Behind a servo motor's winding, twelve coils must be linked into three phases and a star, with no wire touching another phase or the rotor. Design the carrier, 6000 a year.

The datum is the level top of the bobbins, heights rearward. The bobbins' twelve outer faces stand 52.25 mm from the axis. Wires are 1.35 mm thick and come up 3° either side of their teeth:

| Phase | Radius | Teeth |
|---|---|---|
| 1 | 50.5 | 60° and every 90° on |
| 2 | 46.4 | 90° and every 90° on |
| 3 | 42.4 | 120° and every 90° on |

Three 2 mm supply leads arrive from outside at 90°, 8.5 high and 3.2 apart. The star's splice, 5 x 7 x 4, lies at 50° on the middle radius. The housing's bore is 119, a bearing hub 62 across begins at 11.5, and its ribs at 18. It runs at 115 °C and is later soaked in resin.

The wires already come up at three radii, so each phase gets its own round channel there, 4.05 mm from the next. Walls 1.4 mm thick leave about 2.6 mm for the wire. Twelve curved slots, 2.2 mm wide, let each coil's two ends up through the floor into the right channel.

A twelve-sided skirt, 3 mm deep, fits over the bobbins with 0.1 mm of play. It centres the ring and holds its angle without any fastener; the resin then bonds it. Skirt and slots also fit a quarter or half turn out, so the comb must be set at 90° before the coils are linked.

At 90° the outer wall rises to 11 mm as a comb, whose three notches hold the supply leads at their height. Near 50° the walls between the channels are cut away for the splice. The inner wall is 17.3 mm high and fences off the shaft's room. It ends 0.7 mm under the housing's ribs, which keep the ring from lifting.

This much detail in one insulating piece calls for moulding, in PBT-GF30 V0, with drafted walls.

The part in FreeCAD (millimetres):

```python
"""Connection ring. Its twelve-sided skirt is centred and clocked by the bobbins' outer faces, and the housing's ribs shut it in."""

import FreeCAD as App
import Part
from FreeCAD import Vector
from math import cos, pi, radians, sin, tan

DRAFT = 1.0
STATOR_D = 120
LEAD_HOLE_AT = 87.5
STACK_AT, SHEETS, SHEET_T = 32, 80, 0.5
STACK_L = SHEETS * SHEET_T
STACK_END = STACK_AT + STACK_L
SLOTS = 12
SLOT_IN = 39
SLOT_OUT = 52.5
TOOTH_MID = (SLOT_IN + SLOT_OUT) / 2
LINER_T = 0.2
BOBBIN_PLAY = 2 * LINER_T + 0.1
FENCE_H = 8
WIRE_D = 1.35
COIL_LAYERS = (2, 2, 3, 3, 3, 4, 4, 4)
COIL_ROWS = [(k - (len(COIL_LAYERS) - 1) / 2) * WIRE_D for k in range(len(COIL_LAYERS))]
CONNECTION_AT, CONNECTION_WALL, CONNECTION_PLAY, CONNECTION_SKIRT = STACK_END + FENCE_H, 1.4, 0.1, 3
CHANNEL_H, CHANNEL_PITCH, WIRE_WAY, COMB_H, GUARD_H = 5, 3 * WIRE_D, 2.2, 11, 17.3
PHASES = [(60, 7, "red"), (90, 4, "white"), (120, 1, "black")]  # the first tooth's angle, the coil row where the wires end, the colour
CHANNELS = [TOOTH_MID + COIL_ROWS[row] for _, row, _ in PHASES]
COIL_TAIL, STAR_ANGLE = 3, 50  # a coil's two ends stand so many degrees off its tooth
LEAD_AT, LEAD_D, LEAD_PITCH, SPLICE = LEAD_HOLE_AT + 1, 2, 3.2, (5, 7, 4)


def connection_wall(radius, height):
    """A round wall on the connection ring's floor, drafted on both sides."""
    foot, top = CONNECTION_WALL / 2, CONNECTION_WALL / 2 - height * tan(radians(0.6))
    outside = Part.makeCone(radius + foot, radius + top, height)
    return outside.cut(Part.makeCone(radius - foot, radius - top, height))


def twelve_sided(low, low_z, high, high_z):
    """A twelve-sided block between two heights, sized by the distances from its axis to its flats."""
    wires = []
    for flat, z in ((low, low_z), (high, high_z)):
        corner = flat / cos(pi / SLOTS)
        angles = [(2 * k + 1) * pi / SLOTS for k in range(SLOTS)]
        points = [Vector(corner * cos(a), corner * sin(a), z) for a in angles]
        wires.append(Part.makePolygon(points + points[:1]))
    return Part.makeLoft(wires, True, True)


def drafted_bar(x, width, y, length, z, height, draft):
    """A bar along y, width wide at z, each side leaning out by draft degrees on the way up."""
    half = width / 2
    end = half + height * tan(radians(draft))
    points = [Vector(x - half, y, z), Vector(x + half, y, z), Vector(x + end, y, z + height), Vector(x - end, y, z + height)]
    return Part.Face(Part.makePolygon(points + points[:1])).extrude(Vector(0, length, 0))


def arc_slot(radius, start, end, width, height):
    """A round-ended slot along an arc about the z axis, angles in degrees."""
    def at(r, angle, along=0):
        a = radians(angle)
        return Vector(r * cos(a) - along * sin(a), r * sin(a) + along * cos(a), 0)

    half, middle = width / 2, (start + end) / 2
    edges = [
        Part.Arc(at(radius + half, start), at(radius + half, middle), at(radius + half, end)),
        Part.Arc(at(radius + half, end), at(radius, end, half), at(radius - half, end)),
        Part.Arc(at(radius - half, end), at(radius - half, middle), at(radius - half, start)),
        Part.Arc(at(radius - half, start), at(radius, start, -half), at(radius + half, start)),
    ]
    return Part.Face(Part.Wire([edge.toShape() for edge in edges])).extrude(Vector(0, 0, height))


skirt, guard = SLOT_OUT - BOBBIN_PLAY / 2 + CONNECTION_PLAY, CHANNELS[-1] - CHANNEL_PITCH / 2
outer = CHANNELS[0] + CHANNEL_PITCH / 2

floor_lean = CONNECTION_WALL * tan(radians(DRAFT))
floor = twelve_sided(skirt + CONNECTION_WALL, 0, skirt + CONNECTION_WALL - floor_lean, CONNECTION_WALL)
floor = floor.cut(Part.makeCylinder(guard, CONNECTION_WALL))

skirt_lean = CONNECTION_SKIRT * tan(radians(DRAFT))
rim = twelve_sided(skirt + CONNECTION_WALL - skirt_lean, -CONNECTION_SKIRT, skirt + CONNECTION_WALL, 0)
rim = rim.cut(twelve_sided(skirt + skirt_lean, -CONNECTION_SKIRT, skirt, 0))

ring = floor.fuse(rim)
for radius in CHANNELS[1:]:
    ring = ring.fuse(connection_wall(radius + CHANNEL_PITCH / 2, CHANNEL_H))

# The walls between the channels stop short of the star's splice
gap = drafted_bar(0, 2 * SPLICE[1], CHANNELS[1] - CHANNEL_PITCH, 2 * CHANNEL_PITCH, CHANNEL_H, CONNECTION_WALL - CHANNEL_H, DRAFT)
gap.rotate(Vector(0, 0, 0), Vector(0, 0, 1), STAR_ANGLE - 4 - 90)
ring = ring.cut(gap)

# The outer wall rises to the comb for the supply leads
comb_wall = connection_wall(outer, COMB_H)
above = Part.makeCylinder(STATOR_D / 2, COMB_H, Vector(0, 0, CHANNEL_H))
above = above.cut(drafted_bar(0, 4 * LEAD_PITCH, 0, STATOR_D, CHANNEL_H, COMB_H, -DRAFT))
comb_wall = comb_wall.cut(above)
for side in (-1, 0, 1):
    notch = drafted_bar(side * LEAD_PITCH, LEAD_D, outer - CHANNEL_PITCH / 2, CHANNEL_PITCH, LEAD_AT - CONNECTION_AT - LEAD_D / 2, COMB_H, 0.6)
    comb_wall = comb_wall.cut(notch)
ring = ring.fuse(comb_wall)
ring = ring.fuse(connection_wall(guard, GUARD_H)).removeSplitter()

# A slot over each coil lets its two ends up into their phase's channel
for radius, (first, _, _) in zip(CHANNELS, PHASES):
    for tooth in range(first, first + 360, 90):
        ring = ring.cut(arc_slot(radius, tooth - 2.5 * COIL_TAIL, tooth + 2.5 * COIL_TAIL, WIRE_WAY, CONNECTION_WALL))

result = ring.removeSplitter()
Part.show(result)
```
